- Carries a robot's forearm on a turning pulley and clamps the outer races of its bearings. In vacuum.
- Datum: elbow axis; heights z from the arm's lower face.
- Upper race: outside Ø52, top at z 31; touch it only outside Ø48.5.
- Pulley, aluminium: bore Ø52, top at z 32.6; six M3 threads on Ø58.5 from 0°; a Ø3 dowel at 15° on the same circle, standing up to z 41.6.
- Forearm: Ø70 seat at z 39, six M4 screws on Ø58.5 from 30°; it uses the same dowel.
- A fixed disc, Ø47.5, stands inside up to z 38.
- Fixed cover round it: opening Ø71.5.
- Loads: 22.5 N m about the axis from a push by hand, and 6.5 N m of tilt from push and weight.
- Quantity: 200 a year.

A spigot of Ø51.98 goes into the pulley's bore and presses on the upper race at z 31. The flange's underside is at z 33, so 0.4 mm stays open above the pulley, and the screws load the races alone.

The spigot centres the piece. A round dowel hole would centre it a second time, so the dowel gets a radial slot, 3.02 × 3.6 mm, that only sets the angle. If the screws slipped, the dowel would take 22.5 / 0.02925 = 770 N, or 43 MPa on the 6 mm flange.

Both sets of screws share the Ø58.5 circle, 30° apart. The M3 heads sink into 3.2 mm counterbores below the forearm's seat, and the M4 threads run through the full 6 mm. The Ø48.5 bore clears the fixed disc by 0.5 mm all round.

It is 6061-T6, turned from tube, since the middle is open, and then drilled, tapped and slotted.

The model, in build123d:

```python
"""Elbow flange."""

import math
from build123d import *

EDGE = 0.3
LEAD = 0.5  # chamfer on both edges of the forearm's seat
SLIP = 0.02  # a bearing journal or spigot is this much under its bore
M3 = 3
M4 = 4
CLEAR = {M3: 3.4}
CBORE_D, CBORE_DEPTH = 6, 3.2  # takes an ISO 4762 M3 head
DOWEL_D = 3
DOWEL_SLIP = DOWEL_D + SLIP
SMALL_OD = 52
SMALL_B = 7
OUTER_LAND_D = 48.5
LOW_BEARING_Z, SPACER_H = 11, 6
SPACER_Z = LOW_BEARING_Z + SMALL_B
HIGH_BEARING_Z = SPACER_Z + SPACER_H
STACK_TOP = HIGH_BEARING_Z + SMALL_B
FLANGE_Z = 33
FLANGE_D, FLANGE_T, FLANGE_BC, FLANGE_SCREWS, FLANGE_DOWEL_ANGLE = 70, 6, 58.5, 6, 15  # the dowel clocks the forearm too
FLANGE_TOP = FLANGE_Z + FLANGE_T
FLANGE_SLOT_L = 3.6  # the spigot centres the flange; the dowel stands in a radial slot, and only clocks it


def polar(r, angle, x=0):
    return x + r * math.cos(math.radians(angle)), r * math.sin(math.radians(angle))


def circle_of(bc, count, start=0, x=0):
    """The centres of a bolt circle."""
    return [polar(bc / 2, start + 360 * k / count, x) for k in range(count)]


def at_height(points, z):
    return [(x, y, z) for x, y in points]


FLANGE_HOLES = circle_of(FLANGE_BC, FLANGE_SCREWS)
FOREARM_HOLES = circle_of(FLANGE_BC, FLANGE_SCREWS, 180 / FLANGE_SCREWS)
FLANGE_DOWEL = polar(FLANGE_BC / 2, FLANGE_DOWEL_ANGLE)


def section(corners):
    """Half the section of a round piece, from corners (diameter, z) or (diameter, z, chamfer)."""
    with BuildSketch(Plane.XZ, mode=Mode.PRIVATE) as half:
        with BuildLine():
            Polyline([(c[0] / 2, c[1]) for c in corners], close=True)
        make_face()
        for d, z, size in (c for c in corners if len(c) == 3):
            chamfer(half.vertices().sort_by_distance((d / 2, z, 0))[0], size)
    return half.sketch


FLANGE_SECTION = [(OUTER_LAND_D, STACK_TOP), (SMALL_OD - SLIP, STACK_TOP, EDGE), (SMALL_OD - SLIP, FLANGE_Z), (FLANGE_D, FLANGE_Z, EDGE),
                  (FLANGE_D, FLANGE_TOP, LEAD), (OUTER_LAND_D, FLANGE_TOP, LEAD)]


def flange_slot():
    with BuildSketch(mode=Mode.PRIVATE) as slot:
        with Locations(FLANGE_DOWEL):
            SlotOverall(FLANGE_SLOT_L, DOWEL_SLIP, rotation=FLANGE_DOWEL_ANGLE)
    return slot.sketch


with BuildPart() as flange:
    revolve(section(FLANGE_SECTION), Axis.Z)
    with Locations(at_height(FLANGE_HOLES, FLANGE_TOP)):
        CounterBoreHole(CLEAR[M3] / 2, CBORE_D / 2, CBORE_DEPTH)
    with Locations(at_height(FOREARM_HOLES, FLANGE_TOP)):
        Hole(M4 / 2)
    with BuildSketch(Plane.XY.offset(FLANGE_Z)):
        add(flange_slot())
    extrude(amount=FLANGE_T, mode=Mode.SUBTRACT)

result = flange.part
```
